- A fixed axle between two chassis walls. The same piece must serve two places on each track: the belt's idler wheel and the pivot of a rocking roller carriage.
- Datum: the inner wall's outer face, z outward. The outer wall's inner face is at z 126.5.
- Each wall has an 8.4 mm hole or slot for an M8 screw. In the slots, the axle is shifted to tension the belt and then clamped.
- Idler: bearings of 15 mm bore. Carriage: polymer bushes for a 15 mm shaft.
- Either assembly takes up z 45 to 121. A loose 5.5 mm spacer fills the rest.
- The belt loads the idler with up to 450 N at z 83.
- Wash water and grit.
- 800 a year.

Two places share one axle, which doubles the batch and leaves nothing to mix up at assembly. It is 303 stainless, turned, since water reaches it constantly.

The length of 126.5 mm makes it a spacer between the walls as well: the M8 screws clamp it without drawing the sheets together. Both ends are tapped with 20 mm of thread. The first 45 mm are 20 mm in diameter, which gives a shoulder for the wheel or carriage and a broader foot on the slotted wall. The rest is 14.99 mm, so bearings slide on by hand.

With 450 N at z 83 and the ends taken as free to tilt, the moment is 450 × 83 × 43.5 / 126.5 = 12.8 N m. On 15 mm that is 39 MPa.

The model, in FreeCAD:

```python
"""Track axle."""

import math
import FreeCAD as App
import Part
from FreeCAD import Vector

SHEET = 2
EDGE = 0.5
SINK = 0.2
PITCH = {3: 0.5, 4: 0.7, 5: 0.8, 6: 1, 8: 1.25}
CORE = {3: 2.5, 4: 3.3, 5: 4.2, 6: 5, 8: 6.8}
G6 = -0.01
WEB_Y = 325
WEB_IN = WEB_Y - SHEET
TUB_Y = 196.5
TRACK_Y, PULLEY_W = 279.5, 76
PULLEY_IN = TRACK_Y - PULLEY_W / 2
SHAFT_D = 15
AXLE_L = WEB_IN - TUB_Y
TRACK_AXLE = [(20, PULLEY_IN - TUB_Y), (SHAFT_D + G6, AXLE_L)]
AXLE_THREAD = 20


def turned(points):
    """The solid of a closed (radius, z) profile turned about the z axis."""
    corners = [Vector(r, 0, z) for r, z in points]
    face = Part.Face(Part.makePolygon(corners + corners[:1]))
    return face.revolve(Vector(0, 0, 0), Vector(0, 0, 1), 360)


def shaft_line(start, steps, edge=EDGE):
    """(radius, z) along a stepped shaft that begins at z = start, its outside corners chamfered."""
    points = []
    levels = [start] + [z for _, z in steps]
    radii = [0] + [d / 2 for d, _ in steps] + [0]
    for z, a, b in zip(levels, radii, radii[1:]):
        points += [(a, z), (b - edge, z), (b, z + edge)] if b > a else [(a, z - edge), (a - edge, z), (b, z)]
    return points


def shaft(start, *steps, edge=EDGE):
    return turned(shaft_line(start, steps, edge))


def bore_line(steps, edge=EDGE):
    """(radius, depth) down a stepped bore of (diameter, depth), with a lead-in at its mouth."""
    points, depth = [(steps[0][0] / 2 + edge, 0)], edge
    for d, end in steps:
        points += [(d / 2, depth), (d / 2, end)]
        depth = end
    return points


def bore(mouth, way, *steps, edge=EDGE):
    line = bore_line(steps, edge)
    tip = line[-1][1] + line[-1][0] * math.tan(math.radians(20))
    return turned([(r, mouth + way * depth) for r, depth in [(0, 0), *line, (0, tip)]])


def tapped(m, depth):
    """The steps of a blind tapped hole."""
    return (m, depth), (CORE[m], depth + 3 * PITCH[m])


axle = shaft(0, *TRACK_AXLE)
for mouth, way in ((0, 1), (AXLE_L, -1)):
    axle = axle.cut(bore(mouth, way, *tapped(8, AXLE_THREAD), edge=SINK))

result = axle
Part.show(result)
```
